- Collects water under a compressed-air filter. Fitters remove it by hand, never under pressure. 20,000 a year.
- Heights are below the pipe axis, in mm.
- Socket: plain seal bore Ø34, roof at 11. Entry notches reach Ø39.4; one opposite pair is 10.6 wide, the other 13.4. After a 45° turn, pressure lowers the bowl 0.9 onto shelves at 24.7, behind ridges.
- Inside: air deflector Ø27.2 at 21 to 24; float Ø25.4 down to 96.5.
- Drain: 19.05 hexagon seated at 114, G1/4 tail with a nut below; it must not turn.
- Front: a sprung latch with an 8.1 wide T-foot slides 2.7. A sight tube rests 19.5 from the bowl's axis, with sealed spigots at 65 and 105; its frame takes M3 screws at 58.6 and 112.3.
- 16 bar, proof 24, pushes the bowl down with 1.45 kN at 16 bar. Coolant and solvent splashes, 0 to 45 °C.

Solvent splashes would crack a clear plastic bowl under pressure, so this one is zinc and leaves the view to the sight tube. Die casting forms the lugs, the latch's T-slot, the sight pad and the screw holes in one shot. Only the seal groove and the two Ø2 sight ports are machined.

Four lugs 3.6 mm thick carry the bowl: 1,450 / (45.6 × 3.6) = 9 MPa in shear. One pair is 12.8 mm wide and can't enter the narrow notches, so the sight tube never ends up facing sideways.

The O-ring sits in a groove round the outside and seals on the plain bore, so it stays tight while the bowl drops 0.9 mm. The groove leaves the thinnest wall, 1.64 mm: 1.6 × 14.2 / 1.64 = 14 MPa. Most of the shell is 2.8 to 3 mm.

The inside narrows from Ø28.4 for draft, yet clears the float by 0.5 mm. Four ribs on the floor stand against two flats of the drain's hexagon, so its nut can be tightened from below. The ribs end inside the wall, 13.3 mm from the axis. With square ends at 14.7 mm, the two rear ones would run through it and stand about 2 mm proud of the rounded foot outside.

The part in build123d (millimetres):

```python
"""Filter bowl."""

import math
from build123d import *

LEAD_IN = 0.7
ROOF_Z = -11  # the socket's roof, over the bowl
BOWL_D = 33.8
BOWL_FOOT_D = 32.2
BOWL_BORE = 28.4
NECK_D = 23
BOWL_TOP = ROOF_Z
BOWL_KNEE = -115.5
BOWL_FLOOR = -114
BOWL_END = -119.5
SEAL_Z = -15
SEAL_ROOT = 31.6
SEAL_W = 2
LUG_R, LUG_WIDE, LUG_NARROW, LUG_Z, LUG_T, TWIST = 19.3, 12.8, 10, -23.8, 3.6, 45  # bayonet, keyed by its wide pair of lugs
PAD_Y, PAD_W, PAD_TOP, PAD_END = 21.5, 9.8, -32, -117
LATCH_W = 12
LATCH_END = -51.2
LATCH_PULL = 2.7
LIP_Z = -42
LATCH_FLOOR = -52
FRAME_TOP = LATCH_END - LATCH_PULL
SIGHT_SCREWS = (-58.6, -112.3)
SIGHT_Y, SIGHT_PORTS, GLAND_D, BOSS_D, M3_DEEP = 19.5, (-65, -105), 5.9, 6.2, 6
DRAIN_HEX = 19.05
CUT = Mode.SUBTRACT


def rounded(outline):
    """A face from corners (u, v), or (u, v, corner radius)."""
    with BuildSketch() as section:
        Polygon(*[p[:2] for p in outline], align=None)
        for p in outline:
            if len(p) == 3:
                fillet(section.vertices().sort_by_distance(p[:2])[0], p[2])
    return section.sketch


def revolved(*outline):
    """A body of revolution about z from corners (r, z)."""
    with BuildPart() as body:
        with BuildSketch(Plane.XZ):
            add(rounded(outline))
        revolve()
    return body.part


def ring(bore, outside, z0, z1):
    return revolved((bore / 2, z0), (outside / 2, z0), (outside / 2, z1), (bore / 2, z1))


def pin(d, z0, z1, x=0, y=0, draft=0):
    """An upright round pin from z0 to z1, thinner toward z1 by its draft."""
    r = d / 2
    return Pos(x, y) * revolved((0, z0), (r, z0), (r - abs(z1 - z0) * math.tan(math.radians(draft)), z1), (0, z1))


def block(xs, ys, zs):
    return Solid.make_box(*[max(s) - min(s) for s in (xs, ys, zs)], Plane((min(xs), min(ys), min(zs))))


def prism(plane, outline, start, end, draft=0):
    """A polygon on the plane, extruded from start to end along the plane's normal."""
    with BuildPart() as body:
        with BuildSketch(plane.offset(start)):
            add(rounded(outline))
        extrude(amount=abs(end - start), dir=plane.z_dir * math.copysign(1, end - start), taper=draft)
    return body.part


def oblong(us, vs):
    return [(us[0], vs[0]), (us[1], vs[0]), (us[1], vs[1]), (us[0], vs[1])]


def gland(r, mouth, way, cord):
    """Corners of an O-ring's bore from its mouth inward: the lead-in, then the ring's room."""
    return [(r + 0.35 * cord, mouth), (r, mouth + way * LEAD_IN), (r, mouth + way * gland_depth(cord))]


def gland_depth(cord):
    return LEAD_IN + 1.35 * cord


def bowl_bore(floor):
    return revolved((0, BOWL_TOP), (BOWL_BORE / 2, BOWL_TOP), (BOWL_BORE / 2 + (floor - BOWL_TOP) * 0.011, floor, 3.3), (0, floor))


def latch_slot():
    """T-slot for the latch's foot"""
    return prism(Plane.XY, oblong((-4.15, 4.15), (1.6 - PAD_Y, -17.2)), LATCH_FLOOR, LUG_Z, -0.55)


def to_front(z):
    return Pos(0, 0, z) * Rot(90, 0, 0)


def bowl_shell():
    """Shell, bayonet lugs, latch guide and the pad for the sight glass."""
    r = BOWL_D / 2
    with BuildPart() as bowl:
        add(revolved((0, BOWL_TOP), (r - 0.6, BOWL_TOP), (r - 0.12, BOWL_TOP - 1.2), (r, LUG_Z), (BOWL_FOOT_D / 2, BOWL_KNEE + 6), (0, BOWL_KNEE + 6)))
        with BuildSketch(Plane.XZ):
            with BuildLine():
                knee = RadiusArc((BOWL_FOOT_D / 2, BOWL_KNEE + 6), (NECK_D / 2, BOWL_KNEE), 6.3)
                Polyline(knee @ 1, (NECK_D / 2 - 0.2, BOWL_END + 0.8), (NECK_D / 2 - 1, BOWL_END), (0, BOWL_END), (0, BOWL_KNEE + 6), knee @ 0)
            make_face()
        revolve()
        with BuildSketch(Plane.XY.offset(LUG_Z)):
            Rectangle(2 * LUG_R + 1, LUG_NARROW, rotation=TWIST)
            Rectangle(2 * LUG_R + 1, LUG_WIDE, rotation=90 + TWIST)
            Circle(LUG_R, mode=Mode.INTERSECT)
        extrude(amount=LUG_T, taper=2)
        add(prism(Plane.XZ, oblong((-LATCH_W / 2 - 0.2, LATCH_W / 2 + 0.2), (FRAME_TOP + 0.1, PAD_TOP + 0.2)), 13, PAD_Y, 1.3))
        add(prism(Plane.XZ, oblong((-PAD_W / 2 - 0.1, PAD_W / 2 + 0.1), (PAD_END - 0.1, LATCH_FLOOR)), 9, SIGHT_Y, 1.3))
        add(latch_slot(), mode=CUT)
        add(block((-2.9, 2.9), (-PAD_Y, -19), (LIP_Z, PAD_TOP + 1)), mode=CUT)
        add(block((-4.3, 4.3), (-PAD_Y, -19), (LATCH_FLOOR, LIP_Z)), mode=CUT)
        with BuildSketch(Plane.XZ.offset(SIGHT_Y)):  # cores out the pad
            with Locations((0, sum(SIGHT_PORTS) / 2)):
                SlotOverall(SIGHT_PORTS[0] - SIGHT_PORTS[1] - 2 * GLAND_D, 4.5, rotation=90)
        extrude(amount=-3, taper=3, mode=CUT)
        for z in SIGHT_PORTS:  # glands of the sight glass's O-rings
            add(to_front(z) * revolved((0, SIGHT_Y), *gland(GLAND_D / 2, SIGHT_Y, -1, 1.5), (0, SIGHT_Y - gland_depth(1.5))), mode=CUT)
        for z in SIGHT_SCREWS:  # bosses with cast holes for thread-forming M3 screws
            add(to_front(z) * pin(BOSS_D, SIGHT_Y, PAD_Y, draft=1))
            add(to_front(z) * pin(2.75, PAD_Y, PAD_Y - M3_DEEP, draft=0.7), mode=CUT)
    return bowl.part


def filter_bowl_casting():
    with BuildPart() as bowl:
        add(bowl_shell())
        add(bowl_bore(BOWL_FLOOR), mode=CUT)
        within = pin(26.6, BOWL_FLOOR - 1, BOWL_FLOOR + 5)  # ends the keys in the wall, short of the rounded foot's outside
        for x in (4, -4):  # keys that hold the drain's hexagon
            for y in (DRAIN_HEX / 2 + 2.65, -DRAIN_HEX / 2 - 2.65):
                add(Pos(x, y) * prism(Plane.XY, oblong((-1, 1), (-2.5, 2.5)), BOWL_FLOOR - 0.5, BOWL_FLOOR + 4, 2) & within)
        add(pin(17.2, BOWL_FLOOR, BOWL_FLOOR - 1.2), mode=CUT)  # gland of the drain's O-ring
        add(pin(13.3, BOWL_END, BOWL_FLOOR, draft=-2), mode=CUT)
    return bowl.part


casting = filter_bowl_casting()

with BuildPart() as bowl:
    add(casting)
    add(ring(SEAL_ROOT, BOWL_D + 1, SEAL_Z - SEAL_W / 2, SEAL_Z + SEAL_W / 2), mode=CUT)
    for z in SIGHT_PORTS:
        add(to_front(z) * pin(2, 10, SIGHT_Y), mode=CUT)

result = bowl.part
```
